In a power arm whose upper arm adjusts for length, this piece joins two 12 mm plates that lie in one plane, and carries the foot of the shoulder's air cylinder. From the foot's pin axis (forward, up), the fixed plate has countersunk 6.6 mm holes at (-1.5, 132), (-1.5, 82) and (24, 90), and the sliding plate a row of ten at 15 mm pitch, 19 mm behind the axis and from 72 to 207 mm up at its highest, to be held in six positions, each 15 mm lower; two M4 bracket screws pass through at (15, 100) and (15, 80), and their bracket lies on the piece's outer face from 71 to 106 mm up and as far forward as 27 mm; the lower runner of an arm cuff, 15 mm across, slides on the fixed plate's outer face from (13, 118) up to (13, 178); the cylinder's 16 mm eye runs 39 mm outside the plates' middle and pushes with 1,005 N along the arm, leaning back by up to 7°, while a forearm rail swings beneath, up to 17 mm from that middle, with a 20 mm pin head on the axis that reaches 20 mm. The joint must carry 200 N m, and two are needed a year.

The piece is a flat lap and an offset bracket in one, so I mill it from a 6061-T6 block. Seating face, threads and pin seat come from one set-up, which keeps the cylinder square to the arm.

The lap is 8.5 mm thick and tapped M6: three screws for the fixed plate and four in the sliding row. From the moment the outermost of the four takes 200,000 × 30 / 2,250 = 2.7 kN, and the top one of the three 200,000 × 31.8 / 1,876 = 3.4 kN.

The foot stands off the lap on a rib, passes in front of the cylinder and turns back under its eye. Its neck is 15 × 12 mm. The cylinder pushes 29.5 mm to one side of it and 14.2 mm outside it: 66 + 40 + 6 = 112 MPa. Leaning 7°, it also pushes the foot forward with 124 N, 58 mm below the neck's root: 16 more, so 128 MPa against 240. The inner corner is cut R4 to ease the stress there.

Round the pin the foot thins to 9.5 mm, which leaves just over 1 mm above the elbow pin's head. The 14 mm seat is reamed, with a recess that hides the foot pin's own head.

The model, in FreeCAD:

```python
"""Beam splice. x forward and y up from the shoulder's flexion axis, z outward from the plates' middle; the foot's pin axis is at ELBOW_AT."""

import FreeCAD as App
import Part
from FreeCAD import Vector
from math import acos, atan2, cos, degrees, dist, radians, sin

CLEAR = {3: 3.4, 4: 4.5, 5: 5.5, 6: 6.6, 8: 9}
END_PLAY = 0.2
LEAD_IN = 0.5


def polar(radius, angle, centre=(0, 0)):
    return centre[0] + radius * cos(radians(angle)), centre[1] + radius * sin(radians(angle))


def bearing_of(a, b):
    return degrees(atan2(b[1] - a[1], b[0] - a[0]))


ELBOW_AT = (-35, -285)  # from the flexion axis, with the upper arm at its shortest: forward, up
BEAM_T = 12
CYLINDER_Z = 39
EYE_W = 16
EYE_NECK = 15
SHOULDER_ANCHOR = (-54, -198)
CUFF_AT = (-22, -153, -84)
RUNNER_FLANGE = 15
CUFF_BOLTS = [CUFF_AT[1] + y for y in (-14, 14)]
UPPER_ARM_STEP = 15
LENGTH_BOLTS = [(SHOULDER_ANCHOR[0], SHOULDER_ANCHOR[1] + UPPER_ARM_STEP * k) for k in (-1, 2, 3)]
SPLICE_T, SPLICE_EDGE, SPLICE_BOLTS, BRACKET_BOLTS = 8.5, 8, [(-36.5, -153), (-36.5, -203), (-11, -195)], [(-20, -185), (-20, -205)]
SPLICE_OUT = BEAM_T / 2 + SPLICE_T
SPLICE_FRONT = 2
SPLICE_LOW = -223
SPLICE_RIB = (-202, -212)
SPLICE_RIB_R = 4.5
FOOT_W, FOOT_T, FOOT_R, FOOT_HOLLOW, FOOT_ROOT_R, FOOT_EYE_T = 15, 12, 12, 6.5, 4, 9.5  # it passes in front of the cylinder and over the outer rail
FOOT_SEAT = 14
FOOT_PIN_HEAD = 16
FOOT_PIN_HEAD_T = 1.5
BRACKET_WEB = -8


def outward(a, b):
    """The way that a belt's run faces between two circles (x, y, r)."""
    return bearing_of(a, b) - degrees(acos((a[2] - b[2]) / dist(a[:2], b[:2])))


def belt(*circles):
    """The face inside a belt laid anticlockwise round circles (x, y, r); a negative r is a hollow."""
    ways = [outward(a, b) for a, b in zip(circles, circles[1:] + circles[:1])]
    bends = []
    for (x, y, r), start, end in zip(circles, ways[-1:] + ways[:-1], ways):
        turn = (end - start) % 360 if r > 0 else -((start - end) % 360)
        bends.append([Vector(*polar(r, start + turn * k, (x, y)), 0) for k in (0, 0.5, 1)])
    edges = []
    for bend, onward in zip(bends, bends[1:] + bends[:1]):
        edges.append(Part.Arc(*bend).toShape())
        edges.append(Part.LineSegment(bend[2], onward[0]).toShape())
    return Part.Face(Part.Wire(edges))


def slab(x0, x1, y0, y1, z0, z1):
    return Part.makeBox(x1 - x0, y1 - y0, z1 - z0, Vector(x0, y0, z0))


EYE_OUT = CYLINDER_Z + EYE_W / 2 + END_PLAY
EYE_RUN = EYE_W + 2 * END_PLAY
FOOT_OUT = EYE_OUT - EYE_RUN
SPLICE_HOLES = [
    *[Part.makeCylinder(6 / 2, SPLICE_T, Vector(*at, BEAM_T / 2)) for at in (*SPLICE_BOLTS, *LENGTH_BOLTS, SHOULDER_ANCHOR)],
    *[Part.makeCylinder(CLEAR[4] / 2, SPLICE_T, Vector(*at, BEAM_T / 2)) for at in BRACKET_BOLTS],
    Part.makeCylinder(FOOT_SEAT / 2, FOOT_EYE_T, Vector(*ELBOW_AT, FOOT_OUT - FOOT_EYE_T)),
    Part.makeCylinder((FOOT_PIN_HEAD + 1) / 2, FOOT_PIN_HEAD_T, Vector(*ELBOW_AT, FOOT_OUT - FOOT_EYE_T)),
    Part.makeCone(FOOT_SEAT / 2 + LEAD_IN, FOOT_SEAT / 2, LEAD_IN, Vector(*ELBOW_AT, FOOT_OUT - FOOT_EYE_T + FOOT_PIN_HEAD_T)),
]
FOOT_BACK = SPLICE_FRONT - FOOT_W - FOOT_HOLLOW  # the centres of the hollows on the cylinder's side
FOOT = [(FOOT_BACK, SPLICE_LOW - FOOT_HOLLOW, -FOOT_HOLLOW), (FOOT_BACK, ELBOW_AT[1] + EYE_NECK + 2, -FOOT_HOLLOW), (*ELBOW_AT, FOOT_R), (SPLICE_FRONT - FOOT_R, ELBOW_AT[1] + 6, FOOT_R)]


def splice_outline():
    """It is hollowed round the cuff's lower runner."""
    runner = RUNNER_FLANGE / 2 + 1
    return belt(*FOOT, (SPLICE_FRONT - SPLICE_EDGE, SPLICE_BOLTS[-1][1], SPLICE_EDGE), (BRACKET_WEB - SPLICE_EDGE, BRACKET_BOLTS[0][1], SPLICE_EDGE), (CUFF_AT[0], CUFF_BOLTS[0], -runner),
                (*SPLICE_BOLTS[0], CUFF_AT[0] - runner - SPLICE_BOLTS[0][0]), (*LENGTH_BOLTS[-1], SPLICE_EDGE), (*LENGTH_BOLTS[0], SPLICE_EDGE))


def foot_outline():
    """The foot, and the rib that roots it in front of the bracket. The cutter's corner leaves R1.5 round the rib, which is not modelled."""
    top, waist = SPLICE_RIB
    return belt(*FOOT[1:], (SPLICE_FRONT - SPLICE_RIB_R, top, SPLICE_RIB_R), (SPLICE_FRONT - 2 * SPLICE_RIB_R - FOOT_HOLLOW, waist, -FOOT_HOLLOW),
                (SPLICE_FRONT - FOOT_W + SPLICE_RIB_R, SPLICE_LOW, SPLICE_RIB_R))


under = slab(ELBOW_AT[0] - 2 * FOOT_R, SPLICE_FRONT, ELBOW_AT[1] - 2 * FOOT_R, SPLICE_LOW, 0, FOOT_OUT - FOOT_T)
root = [e for e in under.Edges if e.CenterOfMass.y > SPLICE_LOW - 0.01 and e.CenterOfMass.z > FOOT_OUT - FOOT_T - 0.01]
under = under.makeFillet(FOOT_ROOT_R, root)

plate = splice_outline().translated(Vector(0, 0, BEAM_T / 2)).extrude(Vector(0, 0, SPLICE_T))
foot = foot_outline().translated(Vector(0, 0, SPLICE_OUT)).extrude(Vector(0, 0, FOOT_OUT - SPLICE_OUT))
splice = plate.fuse(foot).removeSplitter()
splice = splice.cut(under)  # the outer rail swings here
splice = splice.cut(slab(ELBOW_AT[0] - 2 * FOOT_R, ELBOW_AT[0] + FOOT_R, ELBOW_AT[1] - 2 * FOOT_R, ELBOW_AT[1] + 2 * FOOT_R, 0, FOOT_OUT - FOOT_EYE_T))  # over the elbow pin's head
for hole in SPLICE_HOLES:
    splice = splice.cut(hole)

result = splice.removeSplitter()
Part.show(result)
```
